This cover closes the clutch of a car starter's drive for good and holds its washers down. The clutch cup is 44.9 mm across. Measured forward from its back face, which has a 2.5 mm chamfer at 45° to grip, the cup ends at 17.3 with its outer edge bevelled 0.7 by 1.5 mm. The washers, 40.8 mm across, end at 18. Pinion teeth 25.8 mm across pass through the front and begin at 19.7; they turn freely. A pull of 150 N on the washers tries to lift the cover off. It must stay within 52 mm across, keep clutch dust out, resist rust, and add as little weight and cost as possible at 100,000 a year.

With only 150 N to hold, the wall carries about 150 / (π x 45.7 x 0.8) = 1.3 MPa, so forming and not strength sets the thickness. I take 0.8 mm DC01, drawn, pierced and zinc plated. It stays soft, because its rear rim is rolled over the cup's chamfer at assembly. That needs no thread, screws or weld.

The lip lies on the washers at 18 mm, clear of the cup's end. Its 31.5 mm hole passes the teeth and leaves 4.65 mm of lip a side over the washers. The front face ends at 18.8, so 0.9 mm remains to the teeth.

The inner corner has R1.6, twice the wall, for drawing; the bevel on the cup leaves room for it. Outside, the shell measures 46.5 mm.

The model, in CadQuery:

```python
"""Shell."""

from math import sqrt
import cadquery as cq

SLEEVE_L = 40
FLOOR_T, BACK_CHAMFER = 3.8, 2.5
POCKET_DEPTH = 11.7  # leaves the rollers 0.5 of end play
FLOOR_Z = SLEEVE_L + FLOOR_T
WASHER_Z = FLOOR_Z + POCKET_DEPTH
SHELL_D, SHELL_T, SHELL_R, SHELL_HOLE = 46.5, 0.8, 1.6, 31.5
WASHER_T = 1
HALF_T = 1.5
CAM_D = SHELL_D - 2 * SHELL_T
LIP_Z = WASHER_Z + WASHER_T + HALF_T


def corner(x, y):
    return cq.selectors.NearestToPointSelector((x, y, 0))


# The lip clamps the washers. The soft wall is pushed onto the body, and its rim rolled over the back chamfer
inside, outside, lip, slant = CAM_D / 2, SHELL_D / 2, LIP_Z - SLEEVE_L, SHELL_T / sqrt(2)
wall = (
    cq.Sketch()
    .polygon([
        (SHELL_HOLE / 2, lip), (inside, lip), (inside, BACK_CHAMFER), (inside - BACK_CHAMFER, 0),
        (inside - BACK_CHAMFER + slant, -slant), (outside, BACK_CHAMFER + SHELL_T - 2 * slant),
        (outside, lip + SHELL_T), (SHELL_HOLE / 2, lip + SHELL_T), (SHELL_HOLE / 2, lip),
    ])
    .vertices(corner(inside, lip)).fillet(SHELL_R).reset()
    .vertices(corner(outside, lip + SHELL_T)).fillet(SHELL_R + SHELL_T).reset()
    .vertices(corner(outside, BACK_CHAMFER)).fillet(SHELL_T).reset()
)
shell = cq.Workplane("XZ").placeSketch(wall).revolve(360, (0, 0, 0), (0, 1, 0))

result = shell
```
